- Pivot of a robotic thumb. The thumb's housing turns about a bracket, and this part turns with the housing.
- Datum: middle of the pivot, sizes along its axis.
- Bracket: bronze sleeve, bore 3.05 mm, from −5.8 to +5.8 mm.
- Housing: a blind seat in each of two walls, bore 3.04 mm, from ±5.9 to ±7.9 mm.
- Each wall has a countersunk M1.6 hole on the axis. Its screw head ends 9.1 mm from the middle. These screws keep the walls from spreading.
- Worst load: 370 N across the axis at each seat, when the thumb is forced sideways.
- Swings through 60°, greased, dry indoor air.
- Yearly need: 300.

The ends must be tapped, which rules out a ready-made hardened pin. Stainless 303 turns and taps well, and for a slow 60° swing in a greased bronze sleeve it is hard enough.

The shaft is 3.02 mm across. That leaves 0.03 mm of play in the sleeve and 0.02 mm in the seats, so it goes in by hand. Its 15.8 mm length fills both seats.

Each seat bears 370 / (3.02 × 1.85) = 66 MPa, counting the length inside the 0.15 mm chamfer. The load acts about 1.1 mm from the sleeve's end, and there the thread leaves a tube: 370 × 1.1 / 2.49 mm³ = 163 MPa in bending, below the steel's yield.

The M1.6 threads are 4.5 mm deep. A 5 mm screw reaches 3.8 mm into them, and solid metal stays in the middle. The screws only hold the walls on; the seats carry the side load.

The part in FreeCAD (millimetres):

```python
"""Thumb shaft."""

import FreeCAD as App
import Part
from FreeCAD import Vector

PRESS = 0.02                    # the shaft is so much thicker than BASE_PIN, and still slips into its seats
SIDE_PLAY = 0.1                 # between each end of the bracket's sleeve and the housing's seat
PITCHES = {1.6: 0.35, 2: 0.4, 2.5: 0.45, 3: 0.5, 4: 0.35, 8: 1}
BASE_PIN = 3
BRACKET_W = 11.6
SHAFT_BOSS_FACE = BRACKET_W / 2 + SIDE_PLAY
SHAFT_SEAT = 2


def bore_out(shape, d, at, way, depth):
    """A tapped hole from the point at along way."""
    core = (d - PITCHES[d]) / 2
    drilled = depth + 2 * PITCHES[d]    # How deep the drill's full diameter goes.
    shape = shape.cut(Part.makeCylinder(d / 2, depth, at, way))
    shape = shape.cut(Part.makeCylinder(core, drilled, at, way))
    return shape.cut(Part.makeCone(core, 0, 0.36 * core, at + way * drilled, way))


SLEEVE_LEAD = 0.15
THUMB_SHAFT_L, THUMB_SHAFT_THREAD = 2 * (SHAFT_BOSS_FACE + SHAFT_SEAT), 4.5


def make_thumb_shaft():
    shaft = Part.makeCylinder((BASE_PIN + PRESS) / 2, THUMB_SHAFT_L, Vector(0, 0, -THUMB_SHAFT_L / 2))
    shaft = shaft.makeChamfer(SLEEVE_LEAD, [e for e in shaft.Edges if isinstance(e.Curve, Part.Circle)])
    for way in (1, -1):
        shaft = bore_out(shaft, 1.6, Vector(0, 0, way * THUMB_SHAFT_L / 2), Vector(0, 0, -way), THUMB_SHAFT_THREAD)
    return shaft


result = make_thumb_shaft()
Part.show(result)
```
